- Right upright of a hand-cranked jeweller's rolling mill. It holds one end of both rolls and of the crank shaft. 2,000 a year.
- Heights in mm are from its foot, the rest from its middle, fore and aft.
- Crank-shaft bush, 20 outside: 12 up.
- Lower roll's bush, 28 outside, 32 flange sunk 3 into the inner face: 49.5 up; oiled from the rear.
- Upper roll's sliding block, 31.9 wide, inner flange 37 wide, sunk 3: axis 92.5 up, rising 7. It reaches 16 below its axis and 26 above with its pad.
- Lifting spring, 8 across: stands 66.5 up.
- M10 gap screw from above, 11.9 kN; its collar comes down to 158.
- Base: M6 at ±26, 6 mm dowels at ±16.
- Tie-bar screw, M6: 24 rearward, 137 up.
- Outer bracket: M6 at ±18, 16 up; dowels ±29.5, 22 up.
- Cover posts, M4: ±28, 74.5 up.
- Feed table, M5 in front edge: 30 and 69 up.

The screw pushes up and the lower bush pulls down, so the plate is a closed frame around a window. I make it 15 mm thick, 75 deep and 150 high, from bright drawn C45 flat.

The window is 32 mm wide and ends 125.5 mm up, where the pad stops at full opening. That leaves 24.5 mm of steel above it. Beside the M10 thread only 5 mm of thickness remains: 5 × 24.5²/6 = 500 mm³. Taken as freely supported, 11.9 kN × 32/4 = 95 N m gives 190 MPa, against a yield of 490.

One 8.5 mm drill from the top makes the thread's core and, carried on through the window, the spring's pocket. The window's corners have a 5.5 mm radius for the cutter. A 4 mm oil way falls at 8° from the rear edge to the lower bush.

The bearing seats are bored in one set-up, so that the axes stay parallel. The plate is painted with its fits masked.

The model, in FreeCAD:

```python
"""Right plate. Heights count from the bench, 12 mm below the plate's foot; the inner face is at -x and the front at -y."""

from math import radians, tan
import FreeCAD as App
import Part
from FreeCAD import Vector

FLOAT = 0.2  # clearance all round the lower bush's flange
PITCH = {3: 0.5, 4: 0.7, 5: 0.8, 6: 1, 8: 1.25, 10: 1.5}  # ISO metric coarse
CLEARANCE = {3: 3.4, 4: 4.5, 6: 6.6}  # ISO 273 holes
DEPTH = 75
BASE_T = 12
PLATE_T, PLATE_H = 15, 150
TOP_Z = BASE_T + PLATE_H
SCREW, SCREW_DEPTH = 6, 13  # M6 screws, and the depth of their threads in the foot
FOOT_Y = 26
DOWEL_D = 6
DOWEL_Y = 16
DOWEL_FIT, DOWEL_REAM, DOWEL_DRILL = 0.02, 7.5, 9  # tight in a through hole, and as loose in a blind one
TIE_Y = 24
TIE_Z = 149
TABLE_STEP, TABLE_SINK = 19.5, 9  # holes for a feed table, level on both plates, above and below the lower roll's axis
TABLE_THREAD, TABLE_TAP = 5, 11
ROLL_D = 43
OPENING = 7
PINION, WHEEL = (1.5, 10, 0.4, 0.06), (1.5, 39, 0.1, 0.06)
SHAFT_Z = 24
LOWER_Z = SHAFT_Z + PINION[0] * ((PINION[1] + WHEEL[1]) / 2 + PINION[2] + WHEEL[2])
UPPER_Z = LOWER_Z + ROLL_D
BUSH_D = 28
BUSH_FLANGE_D = 32
SHAFT_BUSH_D = 20
RECESS = 3
OIL_WAY_D, OIL_CUP_D, OIL_FALL = 4, 7, 8  # from each plate's rear edge, so many degrees downhill, through the lower roll's bush
OIL_WAY_Z = LOWER_Z + DEPTH / 2 * tan(radians(OIL_FALL))
WINDOW_W = 32
RECESS_W = 38
WINDOW_R = 5.5
BLOCK_UP = 20
BLOCK_DOWN = 16
PAD_H = 8
PAD_SINK = 2
PAD_TOP = UPPER_Z + BLOCK_UP - PAD_SINK + PAD_H
WINDOW_LOW, WINDOW_TOP = UPPER_Z - BLOCK_DOWN - 6, PAD_TOP + OPENING
POCKET_D, POCKET = 8.5, 4
SPRING_Z = WINDOW_LOW - POCKET
BRACKET_SCREWS = [(s * 18, 28) for s in (-1, 1)]  # y, z
BRACKET_DOWELS = [(s * 29.5, 34) for s in (-1, 1)]
POST_Y, POST_Z = 28, 86.5
POST_THREAD = 4
POST_TAP = 8.5
GAP_THREAD = 10

ORIGIN = Vector(0, 0, 0)
X, Y = Vector(1, 0, 0), Vector(0, 1, 0)


def blind_hole(d, depth, core, drilled):
    """From z = 0 down, with the drilled hole beyond it."""
    tip = 0.3 * core
    bore = Part.makeCylinder(d / 2, depth, Vector(0, 0, -depth))
    drill = Part.makeCylinder(core / 2, drilled, Vector(0, 0, -drilled))
    point = Part.makeCone(0, core / 2, tip, Vector(0, 0, -drilled - tip))
    return bore.multiFuse([drill, point])


def tapped(d, depth):
    return blind_hole(d, depth, d - PITCH[d], depth + 3 * PITCH[d])


def dowel_hole():
    return blind_hole(DOWEL_D + DOWEL_FIT, DOWEL_REAM, DOWEL_D - 0.2, DOWEL_DRILL)


plate = Part.makeBox(PLATE_T, DEPTH, PLATE_H, Vector(-PLATE_T / 2, -DEPTH / 2, BASE_T))

for width, depth in (WINDOW_W, PLATE_T), (RECESS_W, RECESS):
    window = Part.makeBox(depth, width, WINDOW_TOP - WINDOW_LOW, Vector(-PLATE_T / 2, -width / 2, WINDOW_LOW))
    corners = [e for e in window.Edges if abs(e.tangentAt(e.FirstParameter).x) > 0.9]
    plate = plate.cut(window.makeFillet(WINDOW_R, corners))

plate = plate.cut(Part.makeCylinder(BUSH_FLANGE_D / 2 + FLOAT, RECESS, Vector(-PLATE_T / 2, 0, LOWER_Z), X))
through_holes = [(BUSH_D, 0, LOWER_Z), (SHAFT_BUSH_D, 0, SHAFT_Z), (CLEARANCE[SCREW], TIE_Y, TIE_Z)]
through_holes += [(SCREW, y, z) for y, z in BRACKET_SCREWS]
through_holes += [(DOWEL_D - DOWEL_FIT, y, z) for y, z in BRACKET_DOWELS]
for d, y, z in through_holes:
    plate = plate.cut(Part.makeCylinder(d / 2, PLATE_T, Vector(-PLATE_T / 2, y, z), X))

for d, low in (GAP_THREAD, WINDOW_TOP), (POCKET_D, SPRING_Z):
    plate = plate.cut(Part.makeCylinder(d / 2, TOP_Z - low, Vector(0, 0, low)))

foot_hole = tapped(SCREW, SCREW_DEPTH).rotated(ORIGIN, X, 180)
for y in (-FOOT_Y, FOOT_Y):
    plate = plate.cut(foot_hole.translated(Vector(0, y, BASE_T)))
foot_dowel = dowel_hole().rotated(ORIGIN, X, 180)
for y in (-DOWEL_Y, DOWEL_Y):
    plate = plate.cut(foot_dowel.translated(Vector(0, y, BASE_T)))

# the cup runs on outwards, to clear the edge that the slope leaves above it
cup = Part.makeCylinder(OIL_CUP_D / 2, OIL_CUP_D)
cup_depth = (OIL_CUP_D - OIL_WAY_D) / 2
funnel = Part.makeCone(OIL_WAY_D / 2, OIL_CUP_D / 2, cup_depth, Vector(0, 0, -cup_depth))
oil_way = Part.makeCylinder(OIL_WAY_D / 2, DEPTH / 2, Vector(0, 0, -DEPTH / 2)).multiFuse([funnel, cup])
plate = plate.cut(oil_way.rotated(ORIGIN, X, OIL_FALL - 90).translated(Vector(0, DEPTH / 2, OIL_WAY_Z)))

table_hole = tapped(TABLE_THREAD, TABLE_TAP).rotated(ORIGIN, X, 90)
table_sink = Part.makeCone(TABLE_SINK / 2, 0, TABLE_SINK / 2, ORIGIN, Y)
for z in (-TABLE_STEP, TABLE_STEP):
    place = Vector(0, -DEPTH / 2, LOWER_Z + z)
    plate = plate.cut(table_hole.translated(place))
    plate = plate.cut(table_sink.translated(place))

post_hole = tapped(POST_THREAD, POST_TAP).rotated(ORIGIN, Y, 90)
for y in (-POST_Y, POST_Y):
    plate = plate.cut(post_hole.translated(Vector(PLATE_T / 2, y, POST_Z)))

result = plate.removeSplitter()
Part.show(result)
```
